Design the lower body of a pool floor cleaner, 20,000 a year, which takes in and keeps 0.5 kg of wet dirt, drains when lifted and clears 5 mm edges. From mid-body on the pool floor (mm): 110 mm wheels turn on 8 mm pins at y ±148, z 55, with hubs ending at x ±107.5; a filter tray sits at z 63, 192 x 392 in plan and 246 across the middle, its lip 1.95 inside the edge and 2.8 deep; intake flaps on 4 mm pivots 145 long hinge at y ±170.5, z 53, lie at 35° and open 60°, stopped by 6 mm tails behind the hinge, under keepers screwed at x ±70.5, y ±180.5, z 55.25. Latches 55.2 wide pivot on 5 mm pins at x ±102, z 18, each pulling up with 140 N beside cover tabs whose backs are at x ±98.7; drain-flap frames, 40.2 x 83.2, screw on below at (±72, ±29) and (±102.5, ±37), strips of filter mesh, 16 x 70.4, are welded over the drains inside at x ±83.5, and a 122 x 4 mm brush hangs across the middle on three 3.3 mm square pegs 48 apart.

One tub has to hold dirt and carry everything else, so I injection mould it in ABS with 3.5 mm walls and a 19 mm radius along the bottom edge. The floor sits 11 mm up, clear of a 5 mm edge.

Two throats, 128 x 26 mm, stand up inside and end at the flaps' 35° slope, so settled dirt lies below their lips. Five 12 mm square windows on each side drain the tub, and the mesh over them keeps the dirt in. Their sills stand 4.3 mm above the floor inside, so about 0.2 l of water stays in a level tub. Four dividers cross the bulges beside the latches up to z 48. Unbroken, each would trap about 16 ml, so each has a 3 mm wide slit from its top down to the floor, just past the drain recess, where the floor is lowest.

The axle bosses are tapered, with three gussets outside and two ribs inside. Each grips its pin over 14.7 mm with 0.04 mm of interference. Side cores form them.

The latch slots open downward, so the upward pull bears on their closed ends and the latches can enter from below. Three ribs in each pocket stand 0.4 mm behind the cover's tab and stop it from swinging out of its latch. The brush gets a channel with three square holes.

The part in CadQuery (millimetres):

```python
"""Chassis."""

import math
import cadquery as cq

DRAFT, FINE_DRAFT = 1, 0.6
PILOT = 2.3
BOSS_D = 6.6
TUB_PLAN = (96, 196, 123, 49, 80, 44, 30, 22)
FLOOR = 11
SEAM = 63
TUB_WALL, BILGE_R = 3.5, 19
LIP_IN = 1.5
LIP_H = 2.8
SCALLOPS, SCALLOP_PITCH, SCALLOP_R, SCALLOP_DEPTH = 4, 26, 16, 5.5
POCKET_X, POCKET_W = 96, 56.2
INTAKE_Y, INTAKE_L, INTAKE_W = 153, 128, 26
HINGE_Y, HINGE_Z, THROAT_SLOPE = 170.5, 53, 35
INTAKE_FLAP_T = 2
INTAKE_TAIL = 6
INTAKE_OPEN = 60
LUG_X = 70.5
KEEPER_Y = 180.5
KEEPER_Z = 55.25
DRAIN_X0, DRAIN_X1, DRAIN_W, DRAIN_Z = 66, 107, 84, 15.3
GRILLE_X = 83.5
GRILLE_L = 12
GRILLE_W = 12
GRILLE_SLOTS = 5
GRILLE_PITCH = 13.6
DRAIN_SCREW_X = 72
DRAIN_SCREW_Y = 29
DRAIN_FRAME_T = 3
LATCH_SCREW_X, LATCH_SCREW_Y = 102.5, 37  # through the drain frame's ears, beside the latch's pivots
BRUSH_L = 122
BRUSH_BACK = 4
BRUSH_Z = 17
BRUSH_PEGS, PEG_PITCH, PEG_HOLE = 3, 48, 3.4
DIVIDER_X, DIVIDER_Z = 96.5, 48
SLIT_Y, SLIT_W = 47.5, 3  # just past the drain recess, where the floor is lowest
PIVOT_X, PIVOT_Z, PIVOT_D, PIVOT_L = 102, 18, 5, 4
TAB_BACK = 98.7
BACKING_RIBS, BACKING_PITCH, BACKING_T, BACKING_H, BACKING_PLAY = 3, 16, 2.4, 22, 0.4  # behind each of the cover's tabs, so that it can't swing out of its latch
WHEEL_Y = 148
WHEEL_R = 55
AXLE_D = 8
AXLE_SEAT_X = 92.4
AXLE_BOSS_X = 107.1
AXLE_GRIP, AXLE_RIB_Y, AXLE_RIB_T, AXLE_RIB_L = 0.04, 9, 2, 12  # the knurl is pressed in warm; two ribs inside carry each boss
ENDS = (1, -1)


def sin(degrees):
    return math.sin(math.radians(degrees))


def cos(degrees):
    return math.cos(math.radians(degrees))


def tan(degrees):
    return math.tan(math.radians(degrees))


def up(z):
    return cq.Workplane("XY", origin=(0, 0, z))


def down(z):
    """A workplane that faces down; its y is the piece's -y."""
    return cq.Workplane(cq.Plane((0, 0, z), (1, 0, 0), (0, 0, -1)))


def row(count, pitch):
    """Even steps about zero."""
    return [(k - (count - 1) / 2) * pitch for k in range(count)]


def outline(plan, inset=0.0):
    """The tub's plan, wider at the latches."""
    half_w, half_l, bulge, bulge_y, waist_y, corner_r, bulge_r, waist_r = plan
    slide = inset * math.tan(math.atan2(bulge - half_w, waist_y - bulge_y) / 2)
    quarter = [(bulge - inset, bulge_y - slide), (half_w - inset, waist_y - slide), (half_w - inset, half_l - inset)]
    half = quarter + [(-x, y) for x, y in reversed(quarter)]
    points = half + [(-x, -y) for x, y in half]
    return (
        cq.Sketch()
        .polygon(points + points[:1])
        .vertices(">>Y[-2] or <<Y[-2]")
        .fillet(waist_r + inset)
        .reset()
        .vertices(">X or <X")
        .fillet(bulge_r - inset)
        .reset()
        .vertices(">Y or <Y")
        .fillet(corner_r - inset)
        .reset()
    )


def rod(diameter, start, way, length, draft=0.0):
    """A cylinder, or a cone that narrows along its way."""
    start, way = cq.Vector(*start), cq.Vector(*way)
    if draft:
        solid = cq.Solid.makeCone(diameter / 2, diameter / 2 - length * tan(draft), length, start, way)
    else:
        solid = cq.Solid.makeCylinder(diameter / 2, length, start, way)
    return cq.Workplane(obj=solid)


def pad(x0, x1, y0, y1, z0, z1, draft=FINE_DRAFT):
    """A block that narrows from z0 to z1."""
    less = 2 * abs(z1 - z0) * tan(draft)
    width, length = abs(x1 - x0), abs(y1 - y0)
    return (
        cq.Workplane("XY", origin=((x0 + x1) / 2, (y0 + y1) / 2, z0))
        .rect(width, length)
        .workplane(offset=z1 - z0)
        .rect(width - less, length - less)
        .loft(ruled=True)
    )


def ring_of(count, *shapes):
    """Copies at even steps about Z."""
    copies = [shape.rotate((0, 0, 0), (0, 0, 1), k * 360 / count).val() for k in range(count) for shape in shapes]
    return cq.Workplane(obj=cq.Compound.makeCompound(copies))


def four_of(shape):
    """A feature at all four corners."""
    return ring_of(2, shape, shape.mirror("YZ"))


THROAT_TOP = cq.Plane((0, HINGE_Y, HINGE_Z), (1, 0, 0), (0, -sin(THROAT_SLOPE), cos(THROAT_SLOPE)))
DRAIN_SCREWS = [(x, s * y) for x, y in ((DRAIN_SCREW_X, DRAIN_SCREW_Y), (LATCH_SCREW_X, LATCH_SCREW_Y)) for s in ENDS]


def tub_body(inset):
    """The tub's skin (0), or what lies so far inside it."""
    body = (
        down(SEAM)
        .placeSketch(outline(TUB_PLAN, inset))
        .extrude(SEAM - FLOOR - inset, taper=DRAFT)
        .faces("<Z")
        .edges()
        .fillet(BILGE_R - inset)
    )
    # finger scallops in both ends
    out = (SCALLOP_R + BILGE_R - SCALLOP_DEPTH) * cos(45)
    run = 45
    for x in row(SCALLOPS, SCALLOP_PITCH):
        start = (x, TUB_PLAN[1] - 0.6 - BILGE_R + out - run * cos(45), FLOOR + BILGE_R - out - run * cos(45))
        body = body.cut(ring_of(2, rod(2 * (SCALLOP_R + inset), start, (0, 1, 1), 2 * run)))
    # latch pockets, drain recesses and the brush channel
    flare = (SEAM - FLOOR) * tan(FINE_DRAFT) + inset
    body = body.cut(ring_of(2, pad(POCKET_X - flare, 140, -POCKET_W / 2 - flare, POCKET_W / 2 + flare, FLOOR - 1, SEAM + 1)))
    body = body.cut(ring_of(2, pad(DRAIN_X0 - inset, DRAIN_X1 + inset, -DRAIN_W / 2 - inset, DRAIN_W / 2 + inset, FLOOR - 1, DRAIN_Z + inset, DRAFT)))
    wall = inset * 0.7
    body = body.cut(pad(-BRUSH_L / 2 - 0.5 - wall, BRUSH_L / 2 + 0.5 + wall, -BRUSH_BACK / 2 - 0.4 - wall, BRUSH_BACK / 2 + 0.4 + wall, FLOOR - 1, BRUSH_Z + wall))
    # intake throats, cut off at the flaps' slope
    wall = inset * 0.85
    throat = pad(-INTAKE_L / 2 - wall, INTAKE_L / 2 + wall, INTAKE_Y - INTAKE_W / 2 - wall, INTAKE_Y + INTAKE_W / 2 + wall, FLOOR - 1, SEAM - 2, DRAFT)
    above = cq.Workplane(THROAT_TOP).workplane(offset=0 if inset else 1).rect(300, 300).extrude(100)
    return body.cut(ring_of(2, throat.cut(above)))


def rim_band(inner, outer, z0, z1):
    """A band between two insets that runs round the seam and the latch pockets."""

    def plate(inset):
        sketch = (
            outline(TUB_PLAN, inset)
            .push([(s * (POCKET_X + 20), 0) for s in ENDS])
            .rect(40 + 2 * inset, POCKET_W + 2 * inset, mode="s")
            .reset()
        )
        return up(z0).placeSketch(sketch).extrude(z1 - z0)

    return plate(outer).cut(plate(inner))


def pivot_slots():
    """Slots for the latches' trunnions, open below."""
    half = PIVOT_D / 2 + 0.15
    slot = (
        cq.Workplane("XZ", origin=(PIVOT_X, POCKET_W / 2 - 1, PIVOT_Z - 4))
        .slot2D(8 + 2 * half, 2 * half, 90)
        .extrude(-PIVOT_L - 1.2)
    )
    return four_of(slot)


def drain_pilots():
    return ring_of(2, *[rod(PILOT, (x, y, DRAIN_Z), (0, 0, 1), 8.5) for x, y in DRAIN_SCREWS])


def make_chassis():
    mid_wall = tub_body(TUB_WALL / 2)
    chassis = tub_body(0).cut(tub_body(TUB_WALL))
    chassis = chassis.cut(rim_band(TUB_WALL + 1, LIP_IN, SEAM - LIP_H - 0.2, SEAM + 1))
    # axle bosses with three gussets each
    root = TUB_PLAN[0] - 1.5
    boss = rod(14.6, (root, WHEEL_Y, WHEEL_R), (1, 0, 0), AXLE_BOSS_X - root, 3)
    for angle in (0, 180, 270):
        plane = cq.Plane((0, WHEEL_Y, WHEEL_R), (1, 0, 0), (0, -sin(angle), cos(angle)))
        gusset = (
            cq.Workplane(plane)
            .polyline([(root - 1, 6), (AXLE_BOSS_X - 2, 6), (root + 1, 14), (root - 1, 14)])
            .close()
            .extrude(1, both=True)
        )
        boss = boss.union(gusset)
    chassis = chassis.union(four_of(boss))
    chassis = chassis.cut(four_of(rod(AXLE_D - AXLE_GRIP, (AXLE_SEAT_X - 2, WHEEL_Y, WHEEL_R), (1, 0, 0), 20)))
    for y in (WHEEL_Y - AXLE_RIB_Y, WHEEL_Y + AXLE_RIB_Y):
        rib = pad(AXLE_SEAT_X - AXLE_RIB_L, TUB_PLAN[0], y - AXLE_RIB_T / 2 - 0.3, y + AXLE_RIB_T / 2 + 0.3, FLOOR, SEAM - LIP_H - 1)
        chassis = chassis.union(four_of(rib.intersect(mid_wall)))
    # ribs in the latch pockets back the cover's tabs
    face = TAB_BACK - BACKING_PLAY
    backing = (
        cq.Workplane("XZ")
        .polyline([(POCKET_X - 1, SEAM), (face, SEAM), (face - 0.1, SEAM - 7), (POCKET_X - 1, SEAM - BACKING_H)])
        .close()
        .extrude(BACKING_T, both=True)
        .intersect(pad(POCKET_X - 2, face + 1, -BACKING_T / 2, BACKING_T / 2, SEAM, SEAM - BACKING_H))
    )
    chassis = chassis.union(ring_of(2, *[backing.translate((0, y, 0)) for y in row(BACKING_RIBS, BACKING_PITCH)]))
    # housings of the latch pivots
    chassis = chassis.union(four_of(pad(PIVOT_X - 5.2, PIVOT_X + 5.2, POCKET_W / 2 + 1.5, POCKET_W / 2 + PIVOT_L + 2.6, DRAIN_Z + 1, PIVOT_Z + 5)))
    chassis = chassis.cut(pivot_slots())
    # each pocket's back wall runs on down as the stop for the open latch's heel
    face = POCKET_X - (SEAM - DRAIN_Z - 1) * tan(FINE_DRAFT)
    chassis = chassis.union(ring_of(2, pad(POCKET_X - TUB_WALL, face, 0.2 - POCKET_W / 2, POCKET_W / 2 - 0.2, DRAIN_Z, DRAIN_Z - DRAIN_FRAME_T)))
    # dividers across the bulges, each slit down to the floor so that its bulge drains
    for y0, y1 in ((POCKET_W / 2 + 1, SLIT_Y - SLIT_W / 2), (SLIT_Y + SLIT_W / 2, TUB_PLAN[4] + 10)):
        divider = pad(DIVIDER_X - 1.1, DIVIDER_X + 1.1, y0, y1, FLOOR, DIVIDER_Z)
        chassis = chassis.union(four_of(divider.intersect(mid_wall)))
    # forks, keeper bosses and stop ribs of the intake flaps
    stop_z = HINGE_Z - INTAKE_TAIL * sin(INTAKE_OPEN - THROAT_SLOPE)
    fork = (
        pad(LUG_X - 3, LUG_X + 1, HINGE_Y + 1.9, HINGE_Y + 4.5, FLOOR, KEEPER_Z)
        .union(pad(LUG_X - 3, LUG_X + 1, HINGE_Y - 1.9, HINGE_Y - 4.5, FLOOR, KEEPER_Z))
        .union(pad(INTAKE_L / 2 + 1, LUG_X - 1.5, HINGE_Y - 4.4, HINGE_Y - 1.7, FLOOR, HINGE_Z - 3.6))  # webs to the throat and to the boss
        .union(pad(LUG_X - 2.6, LUG_X + 0.6, HINGE_Y + 3, KEEPER_Y - 1.5, FLOOR, KEEPER_Z - 0.5))
        .union(pad(LUG_X - 2.6, LUG_X, HINGE_Y - 3, KEEPER_Y - 2, FLOOR, HINGE_Z - INTAKE_FLAP_T - 0.05))
        .union(rod(BOSS_D + 0.4, (LUG_X, KEEPER_Y, FLOOR), (0, 0, 1), KEEPER_Z - FLOOR, FINE_DRAFT))
        .union(pad(SCALLOP_PITCH - 1.2, SCALLOP_PITCH + 1.2, INTAKE_Y + INTAKE_W / 2 + 0.3, HINGE_Y + INTAKE_TAIL + 1.5, FLOOR, stop_z))
        .intersect(mid_wall)
    )
    chassis = chassis.union(four_of(fork))
    chassis = chassis.cut(four_of(rod(PILOT + 0.1, (LUG_X, KEEPER_Y, KEEPER_Z), (0, 0, -1), 20, FINE_DRAFT)))
    # drain grilles and their screw bosses
    chassis = chassis.union(ring_of(2, *[rod(BOSS_D, (x, y, DRAIN_Z + 1), (0, 0, 1), 9.5, DRAFT) for x, y in DRAIN_SCREWS]))
    chassis = chassis.cut(drain_pilots())
    chassis = chassis.cut(
        up(DRAIN_Z - 1)
        .rarray(2 * GRILLE_X, GRILLE_PITCH, 2, GRILLE_SLOTS)
        .rect(GRILLE_L, GRILLE_W)
        .extrude(TUB_WALL + 1.5)
    )
    # holes for the brush's pegs
    return chassis.cut(
        up(BRUSH_Z - 1)
        .rarray(PEG_PITCH, 1, BRUSH_PEGS, 1)
        .rect(PEG_HOLE, PEG_HOLE)
        .extrude(5)
    )


result = make_chassis()
```
